- Fixed top skin of an airplane's engine cowling, between two side doors.
- Datum: thrust line at the engine's mount ring; x aft, y sideways, z up.
- Outer surface on the centre line: z = 283, 342, 349 and 327 at x = −480, 60, 600 and 1,140. At y = ±140 it is 13 mm lower in front and 8 mm aft.
- Nose caps end at x = −457. Doors start at y = ±144.
- The firewall's face crosses the thrust line at x = 1,050 and leans 3.5° aft toward the top, so it meets the panel at x = 1,070. Distances behind it are square to it.
- M5 nuts in the nose bulkhead: x = −427, y = ±32 and ±95. In the firewall's flange, which ends 26 mm behind its face: 16 mm behind the face, y = ±41 and ±123. One post at x = −3, y = 0.
- Two 20 mm channels stiffen it from x = −95 to 925, at y = ±110 in front and ±123 aft.
- Air load 1 kPa, either way; rain, sun.
- 100 a year.

The surface curves both ways, but by only about 13 mm across the width. A sheet of 1.2 mm aluminium 5052-H32 takes that shape when it is stretched over a simple former. Pressing alone would not do: the radii are over 500 mm, and this sheet springs back flat from any above about 220 mm. It is then trimmed and pierced, so the holes match the finished curve, and painted.

It is 280 mm wide, which leaves 4 mm to each door. In front it stops 3 mm from the nose caps, and aft it ends with the firewall's flange. The panel is about 1,550 mm long.

Nine 5.5 mm holes take the M5 screws: four at each end and one at the post. That leaves a bay of almost 1.1 m between post and firewall, too long for bare 1.2 mm sheet. The two channels bridge most of it, and 18 holes of 4.1 mm take their rivets, nine a side. With them I estimate that the panel bows 1.8 mm under 1 kPa, which has still to be tested.

The part in CadQuery (millimetres):

```python
"""Centre panel."""

import cadquery as cq
from math import cos, prod, radians, sin

DROOP = 3.5
ENGINE = cq.Location((-1048, 0, 898), (0, -DROOP, 0))
SKIN = 1.2
RIVET_HOLE = 4.1
SCREW_HOLE = 5.5
COWL = [(-480, 436, 283, -470, -65, 2.2, 2.9), (60, 550, 342, -600, -65, 2.2, 3), (600, 584, 349, -704, -65, 2.2, 3.2), (1140, 590, 327, -800, -65, 2.2, 3.5)]
NOSE, NOSE_BLEND, NOSE_POWER = (-645, 222, 222, -222, 0, 2, 2), 165, (1, 5, 3, 2.8, 4, 4, 3)
CAP_END = -457
SEAM = 3
FIREWALL_FLANGE = 26
PANEL_HALF = 140
PANEL_STUDS = (-12, -4, 4, 12)
STRINGER_PLAY = 0.2
PANEL_STRINGER = (12, -95, 925, 9)  # angle, first and last station, rivets
PANEL_POST_X = -3


def polar(r, angle):
    return r * cos(radians(angle)), r * sin(radians(angle))


def holes(body, places, d, deep=16):
    for place in places:
        body = body.cut(cq.Workplane(place).circle(d / 2).extrude(deep / 2, both=True))
    return body


def cowl_row(x):
    row = [sum(r[i] * prod((x - q[0]) / (r[0] - q[0]) for q in COWL if q != r) for r in COWL) for i in range(7)]
    nose = max(0, 1 - (x - NOSE[0]) / NOSE_BLEND)
    return [v + (n - v) * nose ** power for v, n, power in zip(row, NOSE, NOSE_POWER)]


def contour(x, angle):
    _, half, top, bottom, mid, upper, lower = cowl_row(x)
    c, s = polar(1, angle)
    high, n = (top - mid, upper) if c > 0 else (mid - bottom, lower)
    r = (abs(s) ** n + abs(c) ** n) ** (-1 / n)
    return cq.Vector(x, half * r * s, mid + high * r * c)


def skin(x, angle):
    """A plane on the cowl, by its angle from the top toward the right: x aft, z outward."""
    along = contour(x + 0.01, angle) - contour(x, angle)
    around = contour(x, angle + 0.01) - contour(x, angle - 0.01)
    return cq.Plane(contour(x, angle), along, along.cross(around))


ROUND = [7.5 * k - 90 for k in range(48)]


def hoop(places, depth):
    """A cross-section of the cowl through these places, so far under its outer face."""
    points = []
    for p in places:
        n = p.zDir
        points.append(p.origin - cq.Vector(0, n.y, n.z) * (depth / (1 - n.x ** 2)))
    edge = cq.Edge.makeSpline(points, periodic=True, parameters=list(range(len(ROUND) + 1)))
    return cq.Wire.assembleEdges([edge])


def cowl(depth, stations=tuple(range(-480, 1141, 180))):
    """The cowl's body, so far under its outer face."""
    hoops = [hoop([skin(x, a) for a in ROUND], depth) for x in stations]
    return cq.Workplane(obj=cq.Solid.makeLoft(hoops))


def aft_skin(x, angle):
    """A place on the cowl so far behind the firewall's face."""
    return skin(solve(lambda station: (ENGINE * cq.Location(contour(station, angle))).toTuple()[0][0] - x, 900, 1140), angle)


def solve(error, low, high):
    """Where a rising function passes zero."""
    for _ in range(36):
        middle = (low + high) / 2
        low, high = (middle, high) if error(middle) < 0 else (low, middle)
    return middle


panel_front = [skin(CAP_END + 30, a) for a in PANEL_STUDS]
panel_aft = [aft_skin(FIREWALL_FLANGE - 10, a) for a in PANEL_STUDS]
post_stud = skin(PANEL_POST_X, 0)
panel_studs = panel_aft + [post_stud] + panel_front


def stringer(side, angle, first, last, rivets):
    """The rivet places along the three arcs of a stringer's back, which lies under the skin."""
    places = [skin(first + (last - first) * k / 6, side * angle) for k in range(7)]
    points = [p.origin - p.zDir * (SKIN + STRINGER_PLAY) for p in places]
    chord = points[-1] - points[0]
    plane = cq.Plane(points[0], chord, chord.cross(places[3].zDir))
    at = [(v.x, v.y) for v in (plane.toLocalCoords(p) for p in points)]
    back = (
        cq.Workplane(plane)
        .moveTo(*at[0])
        .threePointArc(at[1], at[2])
        .tangentArcPoint(at[4], relative=False)
        .tangentArcPoint(at[6], relative=False)
        .wire()
        .val()
    )
    shares = [0.02 + 0.96 * k / (rivets - 1) for k in range(rivets)]
    return [cq.Plane(back.positionAt(s), back.tangentAt(s), plane.zDir.cross(back.tangentAt(s))) for s in shares]


panel_rivets = [p for side in (-1, 1) for p in stringer(side, *PANEL_STRINGER)]


def cowl_panel(y0, y1, z0, z1):
    """The skin from the nose caps to the firewall, between these limits."""
    limits = cq.Workplane("XY", origin=(CAP_END + SEAM, y0, z0)).box(2000, y1 - y0, z1 - z0, centered=False)
    firewall = cq.Plane(ENGINE.inverse * cq.Location((FIREWALL_FLANGE, 0, 0)))
    behind = cq.Workplane(firewall).box(1000, 2000, 4000, centered=(False, True, True))
    return cowl(0).intersect(limits).cut(behind).cut(cowl(SKIN))


panel = cowl_panel(-PANEL_HALF, PANEL_HALF, 0, 1000)
panel = holes(panel, panel_studs, SCREW_HOLE)
panel = holes(panel, panel_rivets, RIVET_HOLE)

result = panel
```
